Three of these uprights, with a fourth that also carries a cable, hold two trays above a robot's base; 300 are needed a year. Heights are from the foot, which stands on a steel plate and is held from below by two M8 screws 30 mm apart lengthwise. On its way up it passes an opening of 61 x 35 mm, long side lengthwise. Brackets for the lower tray take M5 screws at 222.8 mm on the front face and at 180.1 and 223.8 mm on the rear face. Those for the upper tray take them at 530.1 mm on both, and that tray's floor starts at 553.5 mm. Each tray holds 50 kg, and a person leaning on the upper one adds 75 N sideways per post.

Screws enter from the foot and from both narrow faces, so the metal belongs there. An extruded profile puts it there without milling; each post is then only sawn, drilled and tapped.

The section is 56 x 30 mm with 2.5 mm walls. Behind each narrow face a 13 mm thick spine holds a 6.8 mm port, which is tapped M8 for 24 mm at the foot. The cross holes run through 9.6 mm of the spine into the port, so an M5 finds far more thread than a 2.5 mm wall would give.

Leaning bends the foot with 75 x 553 = 41.5 N m. Counting only the two long walls (3,540 mm³), that is 12 MPa. The post ends 0.5 mm below the upper tray, so that the tray seats on its brackets.

CAD program (FreeCAD, mm):

```python
"""Post."""

import FreeCAD as App
import Part
from FreeCAD import Vector

SIDES = (1, -1)  # the two ways along an axis; for the narrow faces: front, rear
SLAB = 9.53
HEAVY = 6.35
STRIP = 2.28
TRAY_Z = (335, 685)
POST_L = 56
POST_W = 30
POST_R = 2
POST_WALL, POST_SCREWS, POST_SPINE, POST_PORT, POST_THREAD = 2.5, 15, 13, 6.8, 24  # the profile's inside
POST_GAP = 0.5
GUSSET_HOLE = 17
CLAMP_H = 36


def corners(x, y):
    """Four points, symmetric about the origin."""
    return [(a * x, b * y) for a in SIDES for b in SIDES]


FRAME_Z = 122
FRAME_TOP = FRAME_Z + SLAB
POST_H = TRAY_Z[1] - POST_GAP - FRAME_TOP
FLOOR_TOP = TRAY_Z[0] + STRIP
POST_TAPS = [(1, FLOOR_TOP + GUSSET_HOLE), (-1, FLOOR_TOP + CLAMP_H / 2), *((face, TRAY_Z[1] - HEAVY - GUSSET_HOLE) for face in SIDES), (-1, TRAY_Z[0] - HEAVY - GUSSET_HOLE)]


def rounded_rectangle(length, width, radius, x=0, y=0):
    """A face with rounded corners, centred on (x, y)."""
    a, b = length / 2 - radius, width / 2 - radius
    arcs = [
        Part.makeCircle(radius, Vector(x + u, y + v, 0), Vector(0, 0, 1), 90 * i, 90 * (i + 1))
        for i, (u, v) in enumerate([(a, b), (-a, b), (-a, -b), (a, -b)])
    ]
    edges = []
    for arc, following in zip(arcs, arcs[1:] + arcs[:1]):
        edges += [arc, Part.makeLine(arc.Vertexes[-1].Point, following.Vertexes[0].Point)]
    return Part.Face(Part.Wire(edges))


def post_section():
    """An extruded profile with a screw port near each narrow face."""
    web = POST_SCREWS - POST_SPINE / 2
    inner, side = POST_L / 2 - POST_WALL, POST_W / 2 - POST_WALL
    openings = [rounded_rectangle(2 * web, 2 * side, 1)]
    for x, y in corners((inner + web + POST_WALL) / 2, (side + POST_SPINE / 2) / 2):
        openings.append(rounded_rectangle(inner - web - POST_WALL, side - POST_SPINE / 2, 1, x, y))
    for face in SIDES:
        port = Part.makeCircle(POST_PORT / 2, Vector(face * POST_SCREWS, 0, 0))
        openings.append(Part.Face(Part.Wire(port)))
    return rounded_rectangle(POST_L, POST_W, POST_R).cut(openings)


post = post_section().extrude(Vector(0, 0, POST_H))
holes = [Part.makeCylinder(4, POST_THREAD, Vector(face * POST_SCREWS, 0, 0)) for face in SIDES]
for face, z in POST_TAPS:
    holes.append(Part.makeCylinder(2.5, POST_L / 2 - POST_SCREWS, Vector(face * POST_L / 2, 0, z - FRAME_TOP), Vector(-face, 0, 0)))
post = post.cut(holes)

result = post
Part.show(result)
```
